- Purpose: shuts an unused cable port in the aluminium end cap of a pressure housing, down to 300 m (3.0 MPa). Customers take it out to add an instrument.
- Port: a 10.2 mm plain hole through 7.5 or 10.5 mm of cap. Datum is the cap's outer face.
- Seal seat: a recess 13.8 mm wide and 1.15 mm deep round the hole, with an O-ring of 10 mm bore and 1.5 mm cord.
- Behind the cap: an M10 nut, 5 mm high.
- The nearest ports are 18.5 mm away, centre to centre, and their fittings have 16 mm round heads.
- It must be held still with a spanner while the nut is turned.
- Sea and fresh water; 6,500 a year.

A headed M10 stud does this in one piece: the head covers the seal, the nut behind pulls it down.

The head is 16 mm across, so it laps over the 13.8 mm recess by 1.1 mm all round; less the 0.3 mm bevel under its rim, a band 0.8 mm wide lands on the cap. The O-ring is then squeezed from 1.5 to 1.15 mm, however hard the nut is turned. Between neighbours 2.5 mm stays free.

The shank is 16 mm long. Through the thicker cap, 5.5 mm is left for the 5 mm nut, and the same piece serves the thinner one.

The head is 8 mm high. Its upper 5 mm has two flats, 15 mm apart, for a slim spanner; below them it stays round. A shallow ring is cut in the top face.

The sea only pushes it onto its seat. It is turned from 6061-T6 bar in two set-ups and anodised, so cap and plug are the same metal.

CAD program (build123d, mm):

```python
"""Blank."""

from build123d import *

BOTH = (1, -1)
PITCH = {2: 0.4, 2.5: 0.45, 3: 0.5, 4: 0.7, 5: 0.8, 6: 1, 8: 1.25, 9: 0.75, 10: 1.5}
PORT_HEAD = 16
PORT_SHANK = 16
BLANK_H = 8
BLANK_RING = (3.6, 1, 0.3)
PORT_FLATS = (15, 3)  # across the spanner flats, and where they begin


def rounded(corners):
    """A polygon whose corners (x, y, radius) are filleted."""
    area = sum(a[0] * b[1] - b[0] * a[1] for a, b in zip(corners, corners[1:] + corners[:1]))
    with BuildSketch() as sketch:
        Polygon(*[c[:2] for c in (corners if area > 0 else corners[::-1])], align=None)
        for x, y, *radius in corners:
            if radius and radius[0]:
                fillet(sketch.vertices().sort_by_distance((x, y, 0))[0], radius[0])
    return sketch.sketch


def turn(profile, mode=Mode.ADD):
    """Revolves a profile of (radius, z) corners about z."""
    revolve(rounded(profile).moved(Rot(90, 0, 0)), Axis.Z, mode=mode)


def turned(profile):
    with BuildPart() as piece:
        turn(profile)
    return piece.part


def block(x, y, z, mode=Mode.ADD):
    """A box between the pairs of x, y and z."""
    with Locations((sum(x) / 2, sum(y) / 2, sum(z) / 2)):
        Box(abs(x[1] - x[0]), abs(y[1] - y[0]), abs(z[1] - z[0]), mode=mode)


def plug_profile(head, height, thread, shank, inside):
    """A round head on a threaded shank; `inside` runs down the axis from the top."""
    root = thread / 2 - 0.7 * PITCH[thread]
    return [(root, -shank), (thread / 2, -shank + thread / 2 - root), (thread / 2, 0), (head / 2 - 0.3, 0), (head / 2, 0.3), (head / 2, height - 0.6),
        (head / 2 - 0.6, height), *inside]


BLANK_PROFILE = plug_profile(PORT_HEAD, BLANK_H, 10, PORT_SHANK, [(0, BLANK_H), (0, -PORT_SHANK)])


def flatted(profile, across, foot):
    """A turned piece with two spanner flats above `foot`."""
    with BuildPart() as piece:
        turn(profile)
        for s in BOTH:
            block((-10, 10), (s * across / 2, s * 10), (foot, 20), Mode.SUBTRACT)
    return piece.part


def sleeve(outside, inside, z0, z1):
    return turned([(inside / 2, z0), (outside / 2, z0), (outside / 2, z1), (inside / 2, z1)])


ring, width, deep = BLANK_RING
with BuildPart() as blank:
    add(flatted(BLANK_PROFILE, *PORT_FLATS))
    add(sleeve(ring + width, ring - width, BLANK_H - deep, BLANK_H), mode=Mode.SUBTRACT)

result = blank.part
```
